- Couples a gearmotor to the shaft above it, inside a dry hull.
- Datum: the shoulder on the gearmotor's shaft; heights run upward.
- Gearmotor shaft: 12 mm, up to 13.5 mm.
- Driven shaft: 11.95 mm, from 14.5 mm upward, held by its own bearings. It must stay free to slide in the sleeve.
- Keys: one 4 × 4 × 10 mm key in each shaft, at 2 to 12 and 16 to 26 mm, on the same side, standing 1.5 mm out.
- Room: the sleeve turns in a fixed 24 mm bore, with a circlip from 27.1 mm up.
- Torque 1.35 N m, 2.5 at peak, at 1,000 rpm.
- Ten a year.

Both keys lie on one side, so a single keyway can run the whole length and be broached in one pass. The sleeve is 26 mm long, which covers both keys and ends 1.1 mm below the circlip.

A 20 mm outside diameter leaves 2 mm all round in the fixed bore, and 2.3 mm of wall over the keyway. At peak torque a key pushes with 2,500 / 6 = 417 N on about 1.5 × 6 mm of flank, or 46 MPa, which plain C45 carries easily. In a dry hull a blackened surface is enough.

The bore is reamed to 12 mm. One M4 set screw, 7 mm up and opposite the keyway, fixes the sleeve to the gearmotor's shaft. The upper end has none, so the driven shaft can slide.

CAD program (OpenSCAD, mm):

```openscad
// Coupling sleeve.

$fn = 96;

SHAFT_D = 12;
SLEEVE_D = 20;
SLEEVE_L = 26;
SLEEVE_EDGE = 0.5;
SLEEVE_SCREW = 7;
SCREW_D = 4;
MAIN_KEY = [4, 10, 2.5];
eps = 0.01;

function keyway_top(key, d) = d / 2 - key[2] + key[0] + 0.2;

// Ring with all four edges chamfered.
module tube(bore, d, length, edge) {
    a = bore / 2;
    b = d / 2;
    rotate_extrude()
        polygon([
            [a + edge, 0], [b - edge, 0],
            [b, edge], [b, length - edge],
            [b - edge, length], [a + edge, length],
            [a, length - edge], [a, edge]
        ]);
}

difference() {
    tube(SHAFT_D, SLEEVE_D, SLEEVE_L, SLEEVE_EDGE);

    // Keyway
    translate([0, -MAIN_KEY[0] / 2, -eps])
        cube([keyway_top(MAIN_KEY, SHAFT_D), MAIN_KEY[0], SLEEVE_L + 2 * eps]);

    // Screw hole
    translate([-SLEEVE_D / 2 - eps, 0, SLEEVE_SCREW])
        rotate([0, 90, 0])
            cylinder(d = SCREW_D, h = SLEEVE_D / 2 + eps);
}
```
